In a camera gimbal, the camera slides fore and aft on a dovetail, above and below. A loose jaw locks each one. Datum: the side face of the block that carries the dovetail, with x outward from it, and z from the block's tube axes toward the camera.

- The block's side face is flat from z = 1 to 20, and 44 mm long. Two 15 mm tubes come out of it, 12.5 mm to each side of the screw, and reach up to z = 7.5.
- The camera's plate lies on the block at z = 20. Its foot, if sharp, would be 3.1 mm inside the side face, and its flank leans away from there at 60°, up to z = 24.4. The foot is bevelled below z = 20.4. Above the flank the plate widens again, to 3 mm inside the side face.
- A cam lever outside the jaw pulls it toward the block with 500 N, through an M3 screw at z = 17.
- One jaw alone must hold a 6.8 kg camera that points straight down.
- With the lever open, the plate must slide but not lift out. The lever gives up to 1 mm.
- 2,000 a year.

The jaw works as a lever: a heel on the block, the screw in the middle, and a lip on the plate's flank. The heel is at z = 8 to 9.2. If the lip touches only at its upper edge, and counting the flank's upward push, it gets 500 × 8.4 / (15.4 + 0.58 × 11.9) = 188 N sideways. With friction of 0.15 on both flanks and the plate's floor, that holds about 98 N, against the camera's 67 N.

Between heel and lip the inner side is relieved by 0.6 mm, and the lip stays 0.4 mm above the block. Nothing else can take the load.

The lip reaches 2.1 mm over the plate's bevelled foot. With the lever open, the jaw can also tip by about 4° on its screw, which moves the lip's edge 0.5 mm further. So 1 mm of opening frees the plate, and 2.1 - 1.5 = 0.6 mm of lip still keeps it in.

Its section is the same all along, so I saw it from a 6061 extrusion in 24 mm lengths and drill one 3.4 mm hole. It is 6.5 mm thick. At the hole, the heel's 312 N gives 312 × 8.4 / 119 mm³ = 22 MPa.

The part in build123d (millimetres):

```python
"""Dovetail jaw."""

import math
from functools import cache
from build123d import *

CLEAR = {2: 2.4, 2.5: 2.9, 3: 3.4, 4: 4.5}
FLOOR, DOVETAIL_H, DOVETAIL_ANGLE, RAIL_W, JAW_HEEL, JAW_SCREW_Z, JAW_T, JAW_LEN = 20, 4, 60, 3, (8, 9.2), 17, 6.5, 24
DOVETAIL_RUN = DOVETAIL_H / math.tan(math.radians(DOVETAIL_ANGLE))
CUT = Mode.SUBTRACT
X, Y, Z = Vector(1, 0, 0), Vector(0, 1, 0), Vector(0, 0, 1)


def across(axis, at=0):
    """The sketch plane across an axis: (y, z) across X, (x, z) across Y, (x, y) across Z."""
    return {"X": Plane.YZ.offset(at), "Y": Plane.XZ.offset(-at), "Z": Plane.XY.offset(at)}[axis]


def outline(corners, plane=Plane.XY):
    """A closed sketch through corners (u, v) or (u, v, radius)."""
    turns = []
    if sum(a[0] * b[1] - a[1] * b[0] for a, b in zip(corners, corners[1:] + corners[:1])) < 0:
        corners = corners[::-1]
    for before, corner, after in zip(corners[-1:] + corners[:-1], corners, corners[1:] + corners[:1]):
        at, radius = Vector(corner[:2]), corner[2] if len(corner) > 2 else 0
        if radius:
            back, on = ((Vector(p[:2]) - at).normalized() for p in (before, after))
            half = math.radians(back.get_angle(on)) / 2
            leg = radius / math.tan(half)
            turns.append((at + back * leg, at + (back + on).normalized() * (radius / math.sin(half) - radius), at + on * leg))
        else:
            turns.append((at,))
    with BuildSketch(plane) as sketch:
        with BuildLine():
            for turn, following in zip(turns, turns[1:] + turns[:1]):
                if len(turn) == 3:
                    ThreePointArc(*turn)
                if (following[0] - turn[-1]).length > 1e-6:
                    Line(turn[-1], following[0])
        make_face()
    return sketch.sketch


def prism(axis, corners, start, end, mode=Mode.ADD):
    extrude(outline(corners, across(axis, start)), amount=end - start, dir={"X": X, "Y": Y, "Z": Z}[axis], mode=mode)


def turned(profile, mode=Mode.ADD):
    """A profile of (radius, z) revolved about z."""
    revolve(outline(profile, Plane.XZ), Axis.Z, mode=mode)


def holes(mouths, way, d, depth, lead=0, through=False):
    """Holes from their mouths along way, with a lead-in chamfer at each open end."""
    r = d / 2
    mouth = [(r + lead, 0), (r, lead)] if lead else [(r, 0)]
    far = [(r, depth - lead), (r + lead, depth)] if lead and through else [(r, depth)]
    with BuildPart() as cutter:
        turned([(0, 0), *mouth, *far, (0, depth)])
    with Locations(*[Plane(at, z_dir=way) for at in mouths]):
        add(cutter.part, mode=CUT)


LIP = RAIL_W + 0.1
JAW_PROFILE = [(0, JAW_HEEL[0]), (JAW_T, JAW_HEEL[0]), (JAW_T, FLOOR + DOVETAIL_H - 1), (JAW_T - 1, FLOOR + DOVETAIL_H), (-LIP - DOVETAIL_RUN, FLOOR + DOVETAIL_H),
               (-LIP - DOVETAIL_RUN / 10, FLOOR + DOVETAIL_H / 10), (0.6, FLOOR + DOVETAIL_H / 10), (0.6, JAW_HEEL[1]), (0, JAW_HEEL[1])]


@cache
def make_dovetail_jaw():
    """x outward from the block's side face: the heel bears there."""
    with BuildPart() as jaw:
        prism("Y", JAW_PROFILE, -JAW_LEN / 2, JAW_LEN / 2)
        holes([(JAW_T, 0, JAW_SCREW_Z)], -X, CLEAR[3], JAW_T)
    return jaw.part


result = make_dovetail_jaw()
```
